- Body of a 133 g walking toy: carries cell, switch, gearbox, handle and two side frames. The drive below must stay in view.
- Datum: cross shaft axis; X lengthwise, Y across, Z up.
- Frames: 4 mm sockets at X ±8, Z 13.2, opening at Y ±23.5, over 5 mm deep.
- Gearbox: top at Z 10, but a wheel rises to Z 10.5 at X ±3.2, Y −1.6 to −5.0; 4 mm holes at X −10.5, Y ±11. A strap 10 mm wide at X −23, outer faces at Y ±11.8, hooks over Z 11.8.
- Handle: 4.2 mm plugs at Y ±11.8, collars at Z 14.5.
- AA cell: 49.2 to 50.5 long, up to 14.5 across. A child changes it by hand.
- Terminals of 0.8 mm wire: base turn 10.4 across, neck 4.4; each pushes about 8 N.
- Slide switch: 12.7 × 6.7 × 6.4, top at Z 10, X 43.3; finger force 2 N.
- Leads: 1.3 mm across; the black one passes the deck at X −33, Y −12.2, the red one at X 35.5, Y −8.
- Above Z 9.7, leg links sweep outside Y ±19.7 beyond X ±12. Below it they start at X ±8, and their pins reach in to Y ±12.
- 100,000 a year.

Holding so many neighbours in one piece calls for a moulding, and tinted clear ABS shows the drive and is tough enough for the snap hooks. A 1.8 mm deck with a low lip is the base. The gearbox hangs below it and the cell lies in a trough above, whose floor has a window that clears the gearbox's wheel.

Two catches 12.8 mm apart reach 0.85 mm over each side of a 14.5 mm cell. Slits free them down to the deck so that they can bend, and ribs under the deck bridge the slits. A window under each catch lets the mould open without a slide; the terminals' barbs and the switch's hooks are freed the same way.

Each terminal's base turn drops into a 1 mm groove, and its 4.4 mm neck wedges in a 4.2 mm open slot. Four 5 mm arms reach out to the frames on gussets and end in 4 mm pegs. A groove from below cores each arm and lets its peg spring. The switch stands between two walls, and a hook at each end carries it when a finger presses.

CAD program (FreeCAD, mm):

```python
"""Tray. Its origin is on the cross shaft. Four arms carry the side frames."""

import math
import FreeCAD as App
import Part
from FreeCAD import Vector

DRAFT = 1                   # degrees, on whatever lies along the pull
SEAT_L = 2.8                # a press fit is straight for this length, and drafted beyond it
PLAY = 0.2                  # on the diameter of a running fit
GRIP = 0.2
SEAT_PLAY, CRUSH_W, CRUSH_RIBS = 0.1, 0.25, 6
END_PLAY = 0.2              # between layers that slide on each other
LEAD_IN = 0.3
EDGE_R = 0.4
FRAME_Y = 33.5
SOCKET = (8, 13.2)
SOCKET_TOP = 10
PEG_D = 4
PEG_WALL = 1                # pins and pegs are cored
CASE_TOP = 10
EAR_AT = (-10.5, 11)
EAR_HOLE_D = 4
EAR_PEG_L = 4
DECK_T, LIP_W, LIP_H = 1.8, 1.2, 0.7
DECK = CASE_TOP + DECK_T
TRAY_END, TRAY_HALF, TRAY_R, FLARE_X, SHOULDER, CHEEK, NOSE_X = 48.5, 13.8, 5, 6, (-20, 16), (-46, 11), -56
CELL_D = 14.3
CELL_Z = DECK + CELL_D / 2
TROUGH_FROM, TROUGH_TO, TROUGH_HALF, TROUGH_WALL, TROUGH_SIDE, TROUGH_TOP, TROUGH_HORN = -25.3, 32.6, 7.6, 1.4, 20.3, 24.3, 3.4
FLOOR_WINDOW = (-13, 10)
CATCH_X, CATCH_L, CATCH_Y, CATCH_Z, CATCH_RAMP, CATCH_SLIT, CATCH_WINDOW = 16, 8, 6.4, 22.2, 1, 1.2, (7.4, 2.5)
KEEL_X, KEEL_Y, KEEL_T, KEEL_H = (4, 34), 9.9, 1.2, 3.5   # ribs under the deck bridge those slits
ARM_D, GUSSET_T, GUSSET_END, TRAY_PEG_L = 5, 1.5, 22, 4.2
GROOVE_W, FENCE_T, FENCE_OPENING, RING_BARB, RING_BARB_AT, RING_BARB_H = 1, 1.3, 7.8, 0.3, 1.6, 1.8
NECK_GRIP, SLOT_BOSS, SLOT_LAND, SLOT_FLARE = 0.2, (1, 7), 0.9, 25
HANDLE_Y, HANDLE_BOSS_D, HANDLE_SEAT, HANDLE_PLUG_D = 11.8, 6.8, 14.5, 4.2
BLACK_HOLE = (-33, -12.2)
RED_HOLE = (35.5, -8)
LEAD_HOLE_D = 2
SWITCH_X, SWITCH_L, SWITCH_W, SWITCH_H = 43.3, 12.7, 6.7, 6.4
SWITCH_WINDOW, BEZEL, BEZEL_R = 5, (9.2, 17.6), 2.6
SWITCH_TOP, POCKET_WALL, POCKET_H, CLIP_T, CLIP_BARB, CLIP_RAMP = CASE_TOP, 1.4, 5, 1.1, 0.75, 1.8   # under the deck
CLIP_Z = SWITCH_TOP - SWITCH_H - END_PLAY
STRAP_X = -23
STRAP_W = 10
STRAP_T = 1.2
STRAP_HALF = 10.6
STRAP_SLOT = 2.6
WIRE_D = 0.8
COIL_BASE_R = 4.8
COIL_NECK_R = 1.8
SLOPE = math.tan(math.radians(DRAFT))


def layer(x, y, length, width, start, end, taper=0):
    """Extrudes a rectangle from one level to another; with a taper it narrows on the way."""
    height = abs(end - start)
    inset = height * math.tan(math.radians(taper))
    slab = Part.makeWedge(-length / 2, 0, -width / 2, -width / 2 + inset, -length / 2 + inset,
                          length / 2, height, width / 2, width / 2 - inset, length / 2 - inset)
    slab = slab.rotated(Vector(0, 0, 0), Vector(1, 0, 0), 90 if end > start else -90)
    return slab.translated(Vector(x, y, start))


def rounded_layer(x, y, length, width, radius, start, end):
    slab = layer(x, y, length, width, start, end)
    return slab.makeFillet(radius, [e for e in slab.Edges if abs(e.Vertexes[0].Z - e.Vertexes[1].Z) > 0.1])


def post(place, diameter, start, end, taper=0):
    """A round boss or hole; with a taper it narrows from start to end."""
    height = abs(end - start)
    base, way = Vector(place[0], place[1], start), Vector(0, 0, math.copysign(1, end - start))
    if taper:
        return Part.makeCone(diameter / 2, diameter / 2 - height * math.tan(math.radians(taper)), height, base, way)
    return Part.makeCylinder(diameter / 2, height, base, way)


def peg(place, diameter, start, end, straight=SEAT_L, taper=2.5):
    """A peg that is straight at its root, then tapers, and ends in a lead-in."""
    way, length = math.copysign(1, end - start), abs(end - start) - LEAD_IN
    root = post(place, diameter, start, start + way * straight)
    shank = post(place, diameter, start + way * straight, start + way * length, taper)
    tip = post(place, diameter - 2 * (length - straight) * math.tan(math.radians(taper)), start + way * length, end, 45)
    return root.fuse(shank).fuse(tip)


def ribbed_hole(place, diameter, start, end, taper=0, grip=GRIP):
    """A hole whose crush ribs grip a peg of that diameter."""
    core = post(place, diameter - grip, start, end, taper)
    rib = layer(place[0] + diameter / 2, place[1], 2 * GRIP, CRUSH_W, start, end, -taper)
    ribs = [rib.rotated(Vector(place[0], place[1], 0), Vector(0, 0, 1), 90 + i * 360 / CRUSH_RIBS).cut(core)
            for i in range(CRUSH_RIBS)]
    return post(place, diameter + SEAT_PLAY, start, end, taper).cut(ribs)


def seat(place, diameter, start, end):
    """The ribbed hole that a peg of that diameter is pressed into."""
    way = math.copysign(1, end - start)
    middle = start + way * (SEAT_L + 0.1)
    return [ribbed_hole(place, diameter, start, middle),
            ribbed_hole(place, diameter, middle, end, DRAFT),
            post(place, diameter + 2 * GRIP, start, start + way * 2 * LEAD_IN, 45)]


def trapezoid(x, y, z, width, height, angle):
    """An upright wire across y, with its wide side at z."""
    half = width / 2
    narrow = half - abs(height) / math.tan(math.radians(angle))
    return Part.makePolygon([Vector(x - half, y, z), Vector(x + half, y, z), Vector(x + narrow, y, z + height),
                             Vector(x - narrow, y, z + height), Vector(x - half, y, z)])


def pair(x, length, points):
    """Extrudes a profile of (y, z) points along x, centred there, and mirrors it to the other side."""
    corners = [Vector(x - length / 2, y, z) for y, z in points]
    solid = Part.Face(Part.makePolygon(corners + corners[:1])).extrude(Vector(length, 0, 0))
    return [solid, solid.mirror(Vector(0, 0, 0), Vector(0, 1, 0))]


def tray_outline(start, end, inset=0):
    half, end_x, radius = TRAY_HALF - inset, TRAY_END - inset, TRAY_R - inset
    flank = Part.BSplineCurve()
    flank.interpolate([Vector(FLARE_X, half, start), Vector(SHOULDER[0], SHOULDER[1] - inset, start),
                       Vector(CHEEK[0] + inset / 2, CHEEK[1] - inset, start), Vector(NOSE_X + inset, 0, start)],
                      InitialTangent=Vector(-1, 0, 0), FinalTangent=Vector(0, -1, 0))
    bend = radius * (1 - math.sqrt(0.5))
    edges = [flank.toShape(),
             Part.LineSegment(Vector(FLARE_X, half, start), Vector(end_x - radius, half, start)).toShape(),
             Part.Arc(Vector(end_x - radius, half, start), Vector(end_x - bend, half - bend, start),
                      Vector(end_x, half - radius, start)).toShape()]
    tail = Part.LineSegment(Vector(end_x, half - radius, start), Vector(end_x, radius - half, start)).toShape()
    mirrored = [e.mirror(Vector(0, 0, 0), Vector(0, 1, 0)) for e in reversed(edges)]
    return Part.Face(Part.Wire(edges + [tail] + mirrored)).extrude(Vector(0, 0, end - start))


ARM_END = FRAME_Y - SOCKET_TOP
ARM_GROOVE = (KEEL_Y + KEEL_T / 2, ARM_END + TRAY_PEG_L - PEG_WALL)   # cores each arm from below and lets its peg spring
CLIP_Y = (SWITCH_L + PLAY) / 2
TROUGH_ENDS = ((TROUGH_FROM, -1), (TROUGH_TO, 1))
RING_BARB_Y = COIL_BASE_R + WIRE_D / 2 - RING_BARB


def open_slot(x, length, width, height, flare=DRAFT):
    """A slot across the trough, with a round bottom about that height; its mouth flares."""
    land = width / 2 + SLOT_LAND * SLOPE, height + SLOT_LAND
    top = land[0] + (TROUGH_TOP - land[1]) * math.tan(math.radians(flare)), TROUGH_TOP
    right, left = Vector(x, width / 2, height), Vector(x, -width / 2, height)
    sides = Part.makePolygon([right, Vector(x, *land), Vector(x, *top), Vector(x, -top[0], top[1]), Vector(x, -land[0], land[1]), left])
    bottom = Part.Arc(left, Vector(x, 0, height - width / 2), right).toShape()
    return Part.Face(Part.Wire(sides.Edges + [bottom])).extrude(Vector(length, 0, 0))


def barb_shafts():
    """The mould's four blades come up through these to form the undersides of the terminals' barbs."""
    inner, outer = RING_BARB_Y - PLAY, TROUGH_HALF + LEAD_IN
    return [layer(wall - out * GROOVE_W / 2, side * (inner + outer) / 2, GROOVE_W + 2 * LEAD_IN, outer - inner,
                  CASE_TOP, CELL_Z + RING_BARB_AT, DRAFT * 0.6)
            for wall, out in TROUGH_ENDS for side in (1, -1)]


trough_x, trough_l, trough_out = (TROUGH_FROM + TROUGH_TO) / 2, TROUGH_TO - TROUGH_FROM, TROUGH_HALF + TROUGH_WALL
tray = tray_outline(CASE_TOP, DECK + LIP_H)
tray = tray.makeFillet(EDGE_R, [e for e in tray.Edges if e.BoundBox.ZLength < 0.1])
tray = tray.cut(tray_outline(DECK, DECK + LIP_H, LIP_W))

# Arms with gussets, and between them the handle's sockets, each tied to them by a wall
for side in (1, -1):
    for x in (SOCKET[0], -SOCKET[0]):
        arm = post((0, 0), ARM_D, trough_out - 0.5, ARM_END).fuse(peg((0, 0), PEG_D, ARM_END, ARM_END + TRAY_PEG_L))
        arm = arm.rotated(Vector(0, 0, 0), Vector(1, 0, 0), -side * 90).translated(Vector(x, 0, SOCKET[1]))
        wall = layer(x, side * (trough_out + TRAY_HALF + 2) / 2, ARM_D + 0.2, TRAY_HALF + 3 - trough_out, DECK, SOCKET[1])
        wall = wall.common(tray_outline(DECK, SOCKET[1]))
        gusset = Part.makeLoft([
            trapezoid(x, side * (trough_out - 0.5), SOCKET[1], GUSSET_T, TROUGH_SIDE - SOCKET[1], 90 - DRAFT),
            trapezoid(x, side * GUSSET_END, SOCKET[1], GUSSET_T, ARM_D / 2 + 0.1, 90 - DRAFT)], True)
        tray = tray.fuse(arm).fuse(wall).fuse(gusset).removeSplitter()
        tray = tray.cut(layer(x, side * sum(ARM_GROOVE) / 2, GUSSET_T, ARM_GROOVE[1] - ARM_GROOVE[0], CASE_TOP, SOCKET[1] + GUSSET_T / 2, DRAFT))
    tray = tray.fuse(post((0, side * HANDLE_Y), HANDLE_BOSS_D, CASE_TOP, HANDLE_SEAT, DRAFT))
    tray = tray.fuse(layer(0, side * (TRAY_HALF - GUSSET_T / 2), 2 * SOCKET[0] - ARM_D + GUSSET_T, GUSSET_T, DECK, HANDLE_SEAT - EDGE_R, DRAFT))
    tray = tray.removeSplitter()
    for hole in seat((0, side * HANDLE_Y), HANDLE_PLUG_D, HANDLE_SEAT, CASE_TOP):
        tray = tray.cut(hole)

# Trough for the AA cell: low sides and high ends
tray = tray.fuse(layer(trough_x, 0, trough_l + 2 * TROUGH_WALL, 2 * trough_out, DECK, TROUGH_TOP, DRAFT)).removeSplitter()
widen = 2 * (TROUGH_TOP - DECK) * SLOPE
tray = tray.cut(layer(trough_x, 0, trough_l + widen, 2 * TROUGH_HALF + widen, TROUGH_TOP, DECK, DRAFT))
opening = trapezoid(trough_x, -trough_out, TROUGH_TOP, trough_l - TROUGH_HORN, TROUGH_SIDE - TROUGH_TOP, 70)
tray = tray.cut(Part.Face(opening).extrude(Vector(0, 2 * trough_out, 0)))
tray = tray.cut(layer(sum(FLOOR_WINDOW) / 2, 0, FLOOR_WINDOW[1] - FLOOR_WINDOW[0], 2 * TROUGH_HALF, CASE_TOP, DECK))

# Seats of the terminals: groove and slots open upward, and a shaft under each barb lets the mould out
neck_r, ledge = COIL_NECK_R + WIRE_D / 2, CELL_Z + RING_BARB_AT
for wall, out in TROUGH_ENDS:
    fence = wall - out * (GROOVE_W + FENCE_T / 2)
    tray = tray.fuse(layer(fence, 0, FENCE_T, 2 * TROUGH_HALF + TROUGH_WALL, DECK, ledge + RING_BARB_H, DRAFT * 0.6))
    barbs = pair(wall - out * GROOVE_W / 2, GROOVE_W + 2 * LEAD_IN, [
        (RING_BARB_Y, ledge), (TROUGH_HALF + LEAD_IN, ledge), (TROUGH_HALF + LEAD_IN, ledge + RING_BARB_H),
        (RING_BARB_Y + 3 * LEAD_IN, ledge + RING_BARB_H), (RING_BARB_Y, ledge + LEAD_IN)])
    tray = tray.fuse(barbs).removeSplitter()
    tray = tray.cut(open_slot(fence - FENCE_T / 2, FENCE_T, FENCE_OPENING, CELL_Z))
    tray = tray.fuse(layer(wall + out * (TROUGH_WALL + SLOT_BOSS[0] / 2 - LEAD_IN), 0, SLOT_BOSS[0] + 2 * LEAD_IN, SLOT_BOSS[1],
                           DECK, CELL_Z + SLOT_LAND, DRAFT)).removeSplitter()
    tray = tray.cut(open_slot(wall, out * (TROUGH_WALL + SLOT_BOSS[0]), 2 * neck_r - NECK_GRIP, CELL_Z - NECK_GRIP / 2, SLOT_FLARE))
tray = tray.cut(barb_shafts())

# Two catches reach over the cell; a window under each lets the mould out
back, rise = trough_out - (TROUGH_SIDE - DECK) * SLOPE, CATCH_Z - CATCH_RAMP - DECK
catches = pair(CATCH_X, CATCH_WINDOW[0], [
    (TROUGH_HALF, DECK), (trough_out - EDGE_R, DECK), (back, TROUGH_SIDE), (back - LEAD_IN, CATCH_Z + CATCH_RAMP),
    (TROUGH_HALF - END_PLAY, CATCH_Z + CATCH_RAMP), (CATCH_Y, CATCH_Z + END_PLAY), (CATCH_Y, CATCH_Z),
    (TROUGH_HALF - rise * SLOPE, DECK + rise)])
tray = tray.fuse(catches).removeSplitter()
for side in (1, -1):
    slit = trapezoid(CATCH_X + side * (CATCH_L + CATCH_SLIT) / 2, -trough_out, TROUGH_TOP, CATCH_SLIT + widen, DECK - TROUGH_TOP, 90 - DRAFT)
    tray = tray.cut(Part.Face(slit).extrude(Vector(0, 2 * trough_out, 0)))
for side in (1, -1):
    tray = tray.cut(layer(CATCH_X, side * (TROUGH_HALF - CATCH_WINDOW[1] / 2), CATCH_WINDOW[0], CATCH_WINDOW[1], CASE_TOP, DECK))
    tray = tray.fuse(layer(sum(KEEL_X) / 2, side * KEEL_Y, KEEL_X[1] - KEEL_X[0], KEEL_T, CASE_TOP, CASE_TOP - KEEL_H, DRAFT)).removeSplitter()

# Bezel, window, walls and hooks for the switch
lean = (SWITCH_TOP - CLIP_Z) * SLOPE
bezel = rounded_layer(SWITCH_X, 0, BEZEL[0], BEZEL[1], BEZEL_R, DECK, DECK + LIP_H)
bezel = bezel.cut(rounded_layer(SWITCH_X, 0, BEZEL[0] - 2 * LIP_W, BEZEL[1] - 2 * LIP_W, BEZEL_R - LIP_W, DECK, DECK + LIP_H))
tray = tray.fuse(bezel).removeSplitter()
tray = tray.cut(layer(SWITCH_X, 0, SWITCH_WINDOW, 2 * (CLIP_Y + lean), SWITCH_TOP, DECK))
for side in (1, -1):
    tray = tray.fuse(layer(SWITCH_X + side * (SWITCH_W + SEAT_PLAY + POCKET_WALL) / 2, 0, POCKET_WALL, SWITCH_L,
                           SWITCH_TOP, SWITCH_TOP - POCKET_H, DRAFT))
hooks = pair(SWITCH_X, SWITCH_WINDOW, [
    (CLIP_Y + lean, SWITCH_TOP), (CLIP_Y, CLIP_Z), (CLIP_Y - CLIP_BARB, CLIP_Z), (CLIP_Y - CLIP_BARB, CLIP_Z - LEAD_IN),
    (CLIP_Y + LEAD_IN, CLIP_Z - CLIP_RAMP), (CLIP_Y + CLIP_T - lean, CLIP_Z - CLIP_RAMP), (CLIP_Y + lean + CLIP_T, SWITCH_TOP)])
tray = tray.fuse(hooks).removeSplitter()

# Pegs and strap slots for the gearbox, holes for the leads
ears = [(EAR_AT[0], side * EAR_AT[1]) for side in (1, -1)]
tray = tray.fuse([peg(ear, EAR_HOLE_D, CASE_TOP, CASE_TOP - EAR_PEG_L) for ear in ears]).removeSplitter()
tray = tray.cut([post(ear, EAR_HOLE_D - 2 * PEG_WALL, CASE_TOP - EAR_PEG_L, CASE_TOP, DRAFT) for ear in ears])
for side in (1, -1):
    tray = tray.cut(layer(STRAP_X, side * (STRAP_HALF + STRAP_T - STRAP_SLOT / 2), STRAP_W + 2 * END_PLAY, STRAP_SLOT, CASE_TOP, DECK))
tray = tray.cut([post(hole, LEAD_HOLE_D, CASE_TOP, DECK) for hole in (BLACK_HOLE, RED_HOLE)])

result = tray.removeSplitter()
Part.show(result)
```
